Fingers must be kept out of the two meshing gears of a small gripper, and the free ends of its three pivot posts need tying together; one part is to do both, two a year. With x across and y up from the top of the gripper's frame, the posts have 5.9 mm journals at (−18, −28), (−8, −54) and (8, −54), the gears are 40 mm over their teeth and turn about (±18, −28), and a servo screw at (18, −28) must stay within reach of a driver. The part lies on plastic bushes, under washers that close the posts 3.4 mm higher, and as it rides at the end of a long arm it should be light.

The part is a flat sheet with two small wedges under it, and lightly loaded, so I laser-cut it from 3 mm black acrylic, which needs no finish. The sheet weighs about 20 g and the wedges half a gram; in aluminium the sheet alone would weigh 45 g.

The top is an arc of 55 mm radius about (0, −57). The teeth reach 54.1 mm from that point, so the arc just covers them. Below, it runs straight down to y −66 with 6 mm corners, past the two lower posts.

Three 6.1 mm holes fit the journals with 0.1 mm all round, close enough for the posts to support each other. At 3 mm in a 3.4 mm gap the sheet lies free: the washers close on the posts and not on the acrylic, which would crack if it were clamped hard. A 6 mm hole over the servo's screw lets a driver in.

A flat sheet alone would keep fingers out only from the front. The frame's plate lies 25.6 mm behind it and the gears' backs stand 16.6 mm off that plate, so a finger could come in from the side and reach the mesh from behind. I therefore glue two wedges under the sheet, 9 mm deep, which end level with the gears' backs. They fill the notches above and below the mesh, between y −10 and −46, to within 2 mm of the teeth; each is three layers of the same acrylic.

The wedges can't close the space behind the gears, so I ask the frame's designer for a plastic block behind the mesh, 15 mm high, from x −11 to 7 and over the same y. It leaves 1.6 mm to the gears' backs. The servo's ear and its nuts stand up to 9 mm off the plate there, so from x −1 to 7 the block is cut away beneath to a height of 10 mm; it is screwed on from behind once the servo is in. The gripper mustn't run without this block, as a finger could still reach the mesh from behind.

The part in CadQuery (millimetres):

```python
"""Gripper cover. Ties the tops of the three posts together; it lies free between their bushes and washers."""

import cadquery as cq

HORN_PILOT = 6
MODULE = 2
TEETH = 18
GEAR_X, GEAR_Y = MODULE * TEETH / 2, -28
GUIDE_X, GUIDE_Y = 8, -54
PIVOTS = [(-GEAR_X, GEAR_Y), (-GUIDE_X, GUIDE_Y), (GUIDE_X, GUIDE_Y)]
COVER_R = 55
COVER_TOP = -2
COVER_LOW = -66
COVER_T = 3
COVER_HOLE = 6.1
GEAR_TIP = MODULE * (TEETH + 2) / 2
WEDGE_GAP = 2  # to the teeth
WEDGE_H = 9  # down to the gears' backs

cover = (
    cq.Workplane("XY")
    .moveTo(-COVER_R, COVER_LOW)
    .lineTo(COVER_R, COVER_LOW)
    .lineTo(COVER_R, COVER_TOP - COVER_R)
    .threePointArc((0, COVER_TOP), (-COVER_R, COVER_TOP - COVER_R))
    .close()
    .extrude(COVER_T)
    .edges("|Z")
    .edges("<Y")
    .fillet(6)
    .faces(">Z")
    .workplane(origin=(0, 0, 0))
    .pushPoints(PIVOTS)
    .hole(COVER_HOLE)
    .faces(">Z")
    .workplane(origin=(0, 0, 0))
    .pushPoints([(GEAR_X, GEAR_Y)])
    .hole(HORN_PILOT)  # reaches the horn's screw
)

# two glued wedges keep fingers out of the notches above and below the mesh
wedge_outline = (
    cq.Sketch()
    .rect(2 * GEAR_X, 2 * GEAR_X)
    .push([(-GEAR_X, 0), (GEAR_X, 0)])
    .circle(GEAR_TIP + WEDGE_GAP, mode="s")
    .reset()
)
wedges = cq.Workplane("XY", origin=(0, GEAR_Y, 0)).placeSketch(wedge_outline).extrude(-WEDGE_H)

result = cover.union(wedges)
```
